Each blade of a drone's folding propeller swings on one screw, which also fastens the hub to the motor. Heights are from the motor's top face.

- The motor has a seat 2.8 mm across and 1.0 mm deep, then a relief 2.1 mm across down to 1.45 mm, then an M2 thread that ends at 3.8 mm depth. Nothing may stand out below that.
- The plastic hub has 2.8 mm holes above and below the blade, and a recess 5.7 mm across whose floor is at 6.5 mm.
- The blade's eye is 2.6 mm thick with a 2.94 mm hole, centred at 3.6 mm.
- The blade pulls sideways with 90 N at full speed.
- Tightening must not clamp the blade.
- An owner changes blades with one small key.
- Outdoors, dry; 400,000 a year.

A plain screw would either pinch the blade or let it swing on a thread, so this is a shoulder screw. At 400,000 a year it is cold headed from 23MnB4 and its thread is rolled.

The shoulder is 2.78 mm across and 7.5 mm long: 6.5 mm through the hub and 1.0 mm into the motor's seat. It bottoms there, so tightening does not squeeze the hub onto the blade. The seat and the hub hold the shoulder sideways, which keeps bending out of the thread. Even if one section took all 90 N, the shear would be 90 / 6.1 = 15 MPa.

Below the shoulder, a short neck gives the thread room to run out. The M2 end is 2.8 mm long and finishes level with the end of the motor's thread. So short a thread stretches too little to stay tight under vibration; left plain, it could work loose and let a blade fly off. It therefore comes coated with dry medium thread locker. The coat serves once, so each spare blade is packed with a new coated screw to replace the old one; the owner then still needs only the key. The coat takes about a day to set, and the packet tells the owner not to fly before then.

The head is 5.6 mm across and 1.1 mm high, with a 1.5 mm hexagon socket 1.0 mm deep.

CAD program (build123d, mm):

```python
"""Pivot screw."""

import math
from build123d import *

CUT = Mode.SUBTRACT
HUB_H = 7.2
PIVOT_D, PIVOT_HEAD, PIVOT_SINK, PIVOT_THREAD = 2.8, (5.6, 1.1), 0.7, 2.8
PIVOT_PILOT = 1.0
PIVOT_PLAY = 0.02


def outline(corners, z=0, inset=0):
    """A level wire anticlockwise through corners (x, y, radius), moved inward by inset."""
    points, turns = [Vector(c[0], c[1], z) for c in corners], []
    for k, corner in enumerate(corners):
        into, out = (points[k] - points[k - 1]).normalized(), (points[(k + 1) % len(points)] - points[k]).normalized()
        bend = math.atan2(into.cross(out).Z, into.dot(out))
        inward = Vector(0, 0, 1).cross(into + out).normalized()
        tip = points[k] + inward * (inset / math.cos(bend / 2))
        radius = max(corner[2] - math.copysign(1, bend) * inset, 0.3) if len(corner) > 2 and corner[2] else 0
        reach = radius * abs(math.tan(bend / 2))
        turns.append((tip - into * reach, tip + inward * math.copysign(radius / math.cos(bend / 2) - radius, bend), tip + out * reach))
    edges = []
    for turn, following in zip(turns, turns[1:] + turns[:1]):
        if (turn[2] - turn[0]).length > 1e-6:
            edges.append(Edge.make_three_point_arc(*turn))
        edges.append(Edge.make_line(turn[2], following[0]))
    return Wire(edges)


def turned(profile):
    """The solid that a profile of (radius, height) sweeps about z."""
    return Solid.revolve(Plane.XZ * Face(outline(profile)), 360, Axis.Z)


PIVOT_SHOULDER = HUB_H - PIVOT_SINK + PIVOT_PILOT
SOCKET_AF, SOCKET_DEPTH, M2_PITCH, M2_BLANK = 1.5, 1.0, 0.4, 1.74


def shoulder_profile(head, d, shoulder, thread, tip=2):
    """(radius, height) of a shoulder screw with an M2 tip; z = 0 is under its head."""
    r, h, end, neck = head[0] / 2, head[1], -shoulder - thread, M2_BLANK / 2
    return [(0, end), (tip / 2 - 0.2, end), (tip / 2, end + 0.2), (tip / 2, -shoulder - M2_PITCH), (neck, -shoulder - M2_PITCH), (neck, -shoulder), (d / 2, -shoulder), (d / 2, 0), (r, 0), (r, h - 0.45), (r - 0.7, h), (0, h)]


head = PIVOT_HEAD
d = PIVOT_D - PIVOT_PLAY
shoulder = PIVOT_SHOULDER
thread = PIVOT_THREAD  # comes coated with dry medium thread locker

with BuildPart() as screw:
    add(turned(shoulder_profile(head, d, shoulder, thread)))
    with BuildSketch(Plane.XY.offset(head[1])):
        RegularPolygon(SOCKET_AF / 2, 6, major_radius=False)
    extrude(amount=-SOCKET_DEPTH, mode=CUT)

result = screw.part
```
